- Fixed foot of a small brushless motor; it carries stator, bearings and leads. Datum: mounting face z = 0, shaft axis, leads leave along +x.
- Mount plate: four M2 screws on a 12 mm circle, at 45° to the leads, entering 2 to 3.3 mm.
- Two bearings, 6 mm outside, 2.5 wide, at z 0 to 2.5 and 8.9 to 11.4; only their outer rings (bore 5.2) may be touched.
- Stator: bore 7.5 with a flat 3.6 from the axis, at 25° from +x; z 5.6 to 11.6; bare underneath up to 8.1 diameter.
- Wires circle the axis below it, from radius 4.1 outward, above z 3.1. Coils hang to z 3.9, and over the four screws nothing hangs lower.
- Three sleeved lead joints, 2 mm thick, 2.05 apart, centred at z 2.0, need support out to x 10. Wires drop to them at x 5.5.
- Outside radius 8.2 the rotor turns above z 3.8.
- Bearing loads: 20 N lower, 8 N upper. Torque: 19 mN m.
- Outdoors, -10 to 80 °C. 1,000 a year.

The bearing seats, tube and neck share one axis, so the part is turned from 7075-T6 bar, then milled, tapped and anodised.

- The tube is 7.46 mm, which leaves a 0.02 mm bond line in the stator's bore. Its flat fixes the stator's angle. The wall over the upper bearing seat is 0.73 mm, and 0.58 under the flat.
- The seats are 6 mm JS6, for retaining compound. The 5.3 mm bore between them leaves shoulders that touch only the outer rings, and each seat is bored from its open end.
- The 8.0 mm neck carries the stator on its step and clears the circling wires by 0.1 mm.
- The flange is 2.5 mm thick: M2 threads through its full depth, with 1.4 mm left to the coils.
- Between two lugs a saddle 0.8 mm thick and 6 mm wide runs out to x 10.4. The joints lie 0.2 mm above it, which leaves room for resin.
- Four legs, 1.6 mm wide, reach 10.2 mm from the axis.

The part in CadQuery (millimetres):

```python
"""Base."""

from math import asin, cos, degrees, hypot, radians, sin, sqrt
import cadquery as cq

GLUE = 0.02  # bond line
LEAD_IN = 0.3
FIRST_TOOTH = 25  # degrees from the lead exit
STATOR_BORE = 7.5
STATOR_FLAT = 3.6  # from the axis, under the first tooth; clocks the stack on its tube
STACK_Z = 5.6
BEARING_D = 6.0
BEARING_W = 2.5
FLANGE_T = 2.5
FLANGE_HUB_D = 10.0
BOLT_CIRCLE = 12.0  # four M2; the screws reach 2 to 3.3 in, with thread lock, and the nearest wire is 3.9 in
BOLT_D = 2.0
BOLT_SINK = 0.15
LEGS = 4
FIRST_LEG = 45
LUG_W = 4.0
LEG_W = 1.6
LEG_REACH = 10.2
WEB_R = 1.2
NECK_D = 8.0
TUBE_D = STATOR_BORE - 2 * GLUE
TUBE_TOP = 11.4
TUBE_BORE = 5.3
SEAT_D = BEARING_D  # JS6 seats of the MR63 bearings: 0.004 tight to 0.012 loose, with retaining compound
SEAT_EDGE = 0.15
SADDLE_L = 10.4
SADDLE_W = 6.0
SADDLE_R = 0.8
SADDLE_T = 0.8


def polar(r, angle):
    return (r * cos(radians(angle)), r * sin(radians(angle)))


def sharp_corners():
    """Where the hub, lugs, legs and saddle meet at an angle."""
    leg_r = hypot(BOLT_CIRCLE / 2 + sqrt(LUG_W**2 - LEG_W**2) / 2, LEG_W / 2)
    corners = []
    for k in range(LEGS):
        angle = FIRST_LEG + k * 360 / LEGS
        for r, width in ((FLANGE_HUB_D / 2, LUG_W), (leg_r, LEG_W)):
            half = degrees(asin(width / 2 / r))
            corners += [polar(r, angle - half), polar(r, angle + half)]
    lug_x, lug_y = polar(BOLT_CIRCLE / 2, FIRST_LEG)
    saddle_x = lug_x + sqrt((LUG_W / 2) ** 2 - (lug_y - SADDLE_W / 2) ** 2)
    return corners + [(saddle_x, SADDLE_W / 2), (saddle_x, -SADDLE_W / 2)]


CORNERS = sharp_corners()


def is_sharp(edge):
    c = edge.Center()
    return any(hypot(c.x - x, c.y - y) < 0.001 for x, y in CORNERS)


def flange(thickness, saddle=False):
    """Hub and four lugs with their legs; with the saddle for the leads, if asked."""
    body = cq.Workplane("XY").circle(FLANGE_HUB_D / 2).extrude(thickness)
    for angle in (FIRST_LEG, -FIRST_LEG):
        body = body.union(cq.Workplane("XY").slot2D(BOLT_CIRCLE + LUG_W, LUG_W, angle).extrude(thickness))
        body = body.union(cq.Workplane("XY").slot2D(2 * LEG_REACH, LEG_W, angle).extrude(thickness))
    if saddle:
        body = body.union(
            cq.Workplane("XY")
            .box(SADDLE_L, SADDLE_W, thickness, centered=(False, True, False))
            .edges("|Z")
            .fillet(SADDLE_R)
        )
    return body.edges("|Z").filter(is_sharp).fillet(WEB_R)


neck, tube = NECK_D / 2, TUBE_D / 2
post = (
    cq.Workplane("XZ")
    .polyline([(0, 0), (neck, 0), (neck, STACK_Z), (tube, STACK_Z), (tube, TUBE_TOP - LEAD_IN), (tube - SEAT_EDGE, TUBE_TOP), (0, TUBE_TOP)])
    .close()
    .revolve(360, (0, 0, 0), (0, 1, 0))
)

seat, bore = SEAT_D / 2, TUBE_BORE / 2
bearing_bore = (
    cq.Workplane("XZ")
    .polyline([(0, 0), (seat + SEAT_EDGE, 0), (seat, LEAD_IN), (seat, BEARING_W), (bore, BEARING_W), (bore, TUBE_TOP - BEARING_W), (seat, TUBE_TOP - BEARING_W),
               (seat, TUBE_TOP - LEAD_IN), (seat + SEAT_EDGE, TUBE_TOP), (0, TUBE_TOP)])
    .close()
    .revolve(360, (0, 0, 0), (0, 1, 0))
)

stator_flat = (
    cq.Workplane("XY")
    .box(TUBE_D, TUBE_D, TUBE_TOP, centered=(False, True, False))
    .translate((STATOR_FLAT - GLUE, 0, STACK_Z))
    .rotate((0, 0, 0), (0, 0, 1), FIRST_TOOTH)
)

base = (
    flange(FLANGE_T)
    .union(flange(SADDLE_T, saddle=True))
    .union(post)
    .cut(bearing_bore)
    .cut(stator_flat)
)

# the screws enter from below
result = (
    base.copyWorkplane(cq.Workplane(cq.Plane((0, 0, 0), (1, 0, 0), (0, 0, -1))))
    .polarArray(BOLT_CIRCLE / 2, FIRST_LEG, 360, LEGS)
    .cskHole(BOLT_D, BOLT_D + 2 * BOLT_SINK, 90)
)
```
